Wheel body of a small robot, turning round its own drive.

- Datum: the axle and the plane of the tyre's largest diameter, outward positive.
- The standing servo reaches 33.7 mm from the axle, up to z = 5 mm. Its bearing carrier has a 33.5 mm radius up to z = 7 mm and 13.5 mm up to z = 9 mm.
- Two bearings, 32 mm outside and 4 mm wide each, lie from z = 9 to 17 mm. Their outer rings turn with this part.
- Rubber tyre: bore 70.4 mm unstretched from z = -18 to 12 mm, tapering to 62 mm at z = 18.5 mm. It may stretch by about 4%.
- A cap lands at z = 18.5 mm, centres in the bearing bore and drives the wheel. It has four holes for M2 screws on a 39 mm circle.
- Load: 22 N on the tread; 2.9 N·m when the drive stalls.
- Sand and crushed rock.
- Nine a year.

The servo fixes the inside: a bore of 34.5 mm radius clears its corners by 0.8 mm. A 2 mm rim outside that gives 73 mm, which stretches the tyre by 3.7% and so holds it. The front tapers to 62 mm to follow the tyre's bead, and the tyre slips on from there, its wide end first. The rear edge is chamfered so that it does not cut into the tyre, which reaches 5 mm past it.

I turn it from acetal, which is light and cuts cleanly. Rim and bearing seat are cut in one set-up, so the wheel runs true. The seat is 31.92 mm, a press fit for the turning rings, and ends on a lip with a 30 mm hole.

Four M2 threads, 6.5 mm deep, hold the cap. At stall each carries 2.9/(4 × 0.0195) = 37 N. They sit in a solid ring round the bearings. Outside that ring a groove 8 mm wide and 8.5 mm deep is milled from behind, which saves about 16 g and leaves a 2.5 mm front.

The part in OpenSCAD (millimetres):

```openscad
// Hub.

$fn = 180;
eps = 0.01;

LEAD_IN = 0.4;
// tapped holes for the cap's screws
M2_CORE = 1.6;
M2_THREAD = 6.5;
M2_DRILLED = 8;
TYRE_BEAD_R = 31;
RIM_R = 36.5;
RIM_T = 2;
RIM_BACK = -13;
RIM_SLOPE_Z = 12;
HUB_FACE = 18.5;
RIM_LEAD_IN = 1.3;
HUB_FLOOR = 7.5;
HUB_LIP_R = 15;
HUB_POCKET = [22.5, 30.5];
HUB_POCKET_Z = 16;
CAP_SCREW_R = 19.5;
BEARING_OD = 32;
BEARING_Z = 9;
HUB_TIGHT = 0.08;

CAP_SCREWS = [0, 90, 180, 270];

// Outlines as (radius, z)
HUB_SEAT_R = (BEARING_OD - HUB_TIGHT) / 2;
HUB_OUTSIDE = [
    [TYRE_BEAD_R, HUB_FACE],
    [RIM_R, RIM_SLOPE_Z],
    [RIM_R, RIM_BACK + RIM_LEAD_IN],
    [RIM_R - RIM_LEAD_IN, RIM_BACK]
];
HUB_INSIDE = [
    [RIM_R - RIM_T, RIM_BACK],
    [RIM_R - RIM_T, HUB_FLOOR],
    [HUB_LIP_R, HUB_FLOOR]
];
HUB_SEAT = [
    [HUB_LIP_R, BEARING_Z],
    [HUB_SEAT_R, BEARING_Z],
    [HUB_SEAT_R, HUB_FACE - LEAD_IN],
    [HUB_SEAT_R + LEAD_IN, HUB_FACE]
];

// The hole for an M2 screw, going down from z = 0.
module tapped_m2() {
    translate([0, 0, -M2_THREAD])
        cylinder(r = 1, h = M2_THREAD + eps);
    translate([0, 0, -M2_DRILLED])
        cylinder(d = M2_CORE, h = M2_DRILLED + eps);
}

// A cup over the servo. Its bearings are pressed in from outside, against a lip.
module hub() {
    difference() {
        rotate_extrude()
            polygon(concat(HUB_OUTSIDE, HUB_INSIDE, HUB_SEAT));

        translate([0, 0, HUB_FLOOR - eps])
            linear_extrude(HUB_POCKET_Z - HUB_FLOOR + eps)
                difference() {
                    circle(HUB_POCKET[1]);
                    circle(HUB_POCKET[0]);
                }

        for (a = CAP_SCREWS)
            rotate([0, 0, a])
                translate([CAP_SCREW_R, 0, HUB_FACE])
                    tapped_m2();
    }
}

hub();
```
